- A pipette's pushbar carries twelve pistons by their heads. Each clip holds four of them down without end play: 0.1 mm of play would cost 1.3 µL, and only 0.6 µL is allowed.
- Heights count from the bar's underside, depths from its front face.
- Pistons stand at 9 mm pitch, 3.8 mm deep, in pockets 6.6 mm wide that are open in front up to 4.2 mm.
- The heads' tops are at 3 mm. Each has a dimple 0.45 mm deep, 4.6 mm across at the top and 2.7 mm at its floor.
- Pistons are pushed in from the front after the clip is fitted, and can be taken out for greasing.
- The bar's front is at least 9.5 mm high. It has two 1.5 mm pegs per clip, 18 mm apart at height 7.3 mm, which are melted over the clip into heads 2.6 mm wide and 0.6 mm thick.
- Clips repeat every 36 mm. Another part slides 1.6 mm in front of the bar.
- Greased seals drag about 0.1 N per piston, still to be tested.
- Steam at 121 °C; 15,000 a year.

Four small springs in a row, all alike and made 15,000 times a year, suit a progressive die. The strip is 0.15 mm stainless spring steel, which stays springy through 121 °C steam and takes little of the 1.6 mm in front of the bar.

- **Spine:** 35 mm long, which leaves 1 mm to the next clip. Two 1.6 mm holes fit the pegs.
- **Fingers:** 4.2 mm long beyond the bend. They taper from 4 to 2.2 mm, so bending is spread along them and the tip enters the dimple. Its corners meet the dimple's slope about 0.1 mm higher than drawn, which lifts the finger about 1.5° more and adds to the preload.
- **Bend:** 80° as drawn, so each finger slopes 10° down into its pocket. At the mouth it is 0.27 mm above the piston's head, which can slide under and lift it.
- **Preload:** the die bends the fingers 7° lower than drawn, so they always press the heads onto the pocket's floor.
- **Radius:** 0.9 mm inside, six thicknesses, so that the hard strip doesn't crack.

CAD program (FreeCAD, mm):

```python
"""Piston clip. Four fingers, drawn nearly as they sit in the pistons' dimples."""

import FreeCAD as App
import Part
from FreeCAD import Vector

PITCH = 9
BAR_H = 9.5
STAKE_H = 7.3
STAKE_D = 1.5
LEAF_T, LEAF_R, LEAF_ANGLE, LEAF_BEND_H, LEAF_L, LEAF_ROOT, LEAF_TIP, SPINE_H, SPINE_L = 0.15, 0.9, 80, 4.3, 4.2, 4, 2.2, 5, 35

fingers = [(k - 1.5) * PITCH for k in range(4)]
bend = Vector(0, LEAF_R, LEAF_BEND_H)
axis = Vector(1, 0, 0)

spine = Part.makeBox(SPINE_L, LEAF_T, BAR_H - SPINE_H, Vector(-SPINE_L / 2, -LEAF_T, SPINE_H))
stakes = [Part.makeCylinder(STAKE_D / 2 + 0.05, 2, Vector(x, -1, STAKE_H), Vector(0, 1, 0))
          for x in (-PITCH, PITCH)]
spine = spine.cut(stakes)

pieces = []
for x in fingers:
    left, right = x - LEAF_ROOT / 2, x + LEAF_ROOT / 2

    # Straight root below the spine
    pieces.append(Part.makeBox(LEAF_ROOT, LEAF_T, SPINE_H - LEAF_BEND_H,
                               Vector(left, -LEAF_T, LEAF_BEND_H)))

    # Bend
    section = Part.Face(Part.makePolygon([
        Vector(left, -LEAF_T, LEAF_BEND_H),
        Vector(right, -LEAF_T, LEAF_BEND_H),
        Vector(right, 0, LEAF_BEND_H),
        Vector(left, 0, LEAF_BEND_H),
        Vector(left, -LEAF_T, LEAF_BEND_H),
    ]))
    pieces.append(section.revolve(bend, axis, LEAF_ANGLE))

    # Tapered leaf, drawn hanging straight down and then turned about the bend
    leaf = Part.Face(Part.makePolygon([
        Vector(left, 0, LEAF_BEND_H),
        Vector(x - LEAF_TIP / 2, 0, LEAF_BEND_H - LEAF_L),
        Vector(x + LEAF_TIP / 2, 0, LEAF_BEND_H - LEAF_L),
        Vector(right, 0, LEAF_BEND_H),
        Vector(left, 0, LEAF_BEND_H),
    ])).extrude(Vector(0, -LEAF_T, 0))
    leaf.rotate(bend, axis, LEAF_ANGLE)
    pieces.append(leaf)

result = spine.multiFuse(pieces).removeSplitter()
Part.show(result)
```
